Front handle and lower front closure of a scanner's hollow lid. x from the lid's middle, y back from its front face, z up from its underside, mm.

- The shell's front has an opening for it: x −167.5 to 240.5, z 0 to 20.5, back to y 33.5. It may stand 12 proud. The opening's upper corner at x −167.5 is rounded to 3.5.
- Inside, the shell is free from x −240 to 240 and from y 4 back. Another cover begins at y 79.5; the space in between must be covered.
- M4 inserts face down at z 4: (−153, 69), (224, 69) and (−230, 55).
- It holds a magnet, 20 across and 3 thick, at (0, 55), and a switch actuator, 12 across and 5 thick, at (−211, 50). Each must lie 2 from the underside and be hidden from below.
- Fingers come from a scoop in the deck below: x −146 to 219 at the front, −71 to 144 at y 26.
- Lifting force up to 30 N.
- Wiped with ethanol. Make 250 a year.

Handle and closing plate become one casting, so there is no joint between them. Polyurethane from a soft tool, painted, suits 250 a year.

The handle is a bar 407 mm wide and 20 mm high, standing 12 mm proud. From below, a scoop 11 mm deep follows the deck's outline and leaves a 9 mm lip for the fingers. At the scoop's back the lip is 215 mm wide, so 30 N at its tip bends it by 30 × 38/(215 × 9²/6) = 0.4 MPa. The 4 mm plate behind, screwed up to 81 mm from the tip, is weaker; but once it has given 0.5 mm, the bar's top meets the opening's edge and the shell takes the force. The front face's outer edges are rounded to 1.5 mm. So is the lip's lower front edge, which a plain scoop would leave sharp where the fingers pull.

Behind the bar a 4 mm plate, 479 mm wide, runs back to y 79 and closes the lid's underside, with 0.5 mm left all round. Magnet and actuator are glued into round bosses from above, over a 2 mm skin: close to their partners in the deck, yet out of sight and out of reach of liquid. Three countersunk holes take M4 screws from below.

A soft tool holds only about 0.3%, or 1.4 mm over this width, and the shell is no truer if it is cast likewise. Left as cast, the 0.5 mm gaps can close and countersunk holes, 454 mm apart, can miss their inserts. So each grip is cast without holes, trimmed wherever less than 0.5 mm is left in its own shell and drilled to match that shell's inserts before it is painted. The two then stay a pair, and a spare grip is fitted in the same way.

The part in CadQuery (millimetres):

```python
"""Lid grip, drawn where it stands in the scanner with the lid shut: the brief's zero point lies at (131, 0, 376)."""

import cadquery as cq

CLEAR = {2: 2.4, 3: 3.4, 4: 4.5, 5: 5.5, 8: 9}  # metric screws' clearance holes
SINK = 2.24  # countersunk head over thread diameter, ISO 10642


def slab(xs, ys, zs):
    """A box between the given faces."""
    size = [max(span) - min(span) for span in (xs, ys, zs)]
    return cq.Workplane("XY", origin=(min(xs), min(ys), min(zs))).box(*size, centered=False)


HALF = 375
DECK = 375
GAP = 0.5
EDGE = 3
HOOD_X = -115
GRIP_X = (-36, 371)
GRIP_Y = (-12, 79)
GRIP_Z = (350, 396)
SCOOP = [(-15, GRIP_Y[0]), (60, 26), (275, 26), (350, GRIP_Y[0])]
SCOOP_Z = (358, 387)
GRIP_SCREWS = [(-22, 69), (355, 69)]
LID_X = (HOOD_X + 2, HALF)
LID_Z = DECK + 1
LID_WALL = 4
LID_MID = sum(LID_X) / 2
LID_GRIP_SCREWS = GRIP_SCREWS + [(LID_MID - 230, 55)]
SWITCH_AT = (-80, 50)
MAGNET = (12, 5)
CATCH_AT, CATCH, SKIN = (LID_MID, 55), (20, 3), 2  # the magnet over this skin draws the lid down to its partner in the deck
GRIP_BACK = 33  # behind this the grip is a thin plate


grip = (
    slab(GRIP_X, (GRIP_Y[0], GRIP_BACK), (LID_Z, GRIP_Z[1]))
    .edges("|Y and <X and >Z")
    .fillet(EDGE)
    .faces("<Y")
    .edges()
    .fillet(EDGE / 2)
)
grip = grip.union(
    slab((LID_X[0] + LID_WALL + GAP, LID_X[1] - LID_WALL - GAP), (LID_WALL + GAP, GRIP_Y[1]), (LID_Z, LID_Z + LID_WALL))
)
# the scoop is cut round a lip whose lower front edge is rounded for the fingers
lip = slab(GRIP_X, (GRIP_Y[0], GRIP_BACK), (SCOOP_Z[1], GRIP_Z[1])).edges("<Y and <Z").fillet(EDGE / 2)
grip = grip.cut(
    cq.Workplane("XY", origin=(0, 0, LID_Z)).polyline(SCOOP).close().extrude(SCOOP_Z[1] + EDGE - LID_Z).cut(lip)
)

for at, (d, height) in ((SWITCH_AT, MAGNET), (CATCH_AT, CATCH)):
    boss = cq.Workplane("XY", origin=(*at, LID_Z)).circle(d / 2 + EDGE).extrude(SKIN + height)
    pocket = cq.Workplane("XY", origin=(*at, LID_Z + SKIN)).circle((d + 0.2) / 2).extrude(height)
    grip = grip.union(boss).cut(pocket)

# countersunk from below, drilled after casting to match the shell's inserts; the YX plane looks down and takes y first
grip = (
    grip.copyWorkplane(cq.Workplane("YX", origin=(0, 0, LID_Z)))
    .pushPoints([(y, x) for x, y in LID_GRIP_SCREWS])
    .cskHole(CLEAR[4], 4 * SINK, 90, depth=LID_WALL)
)

result = grip
```
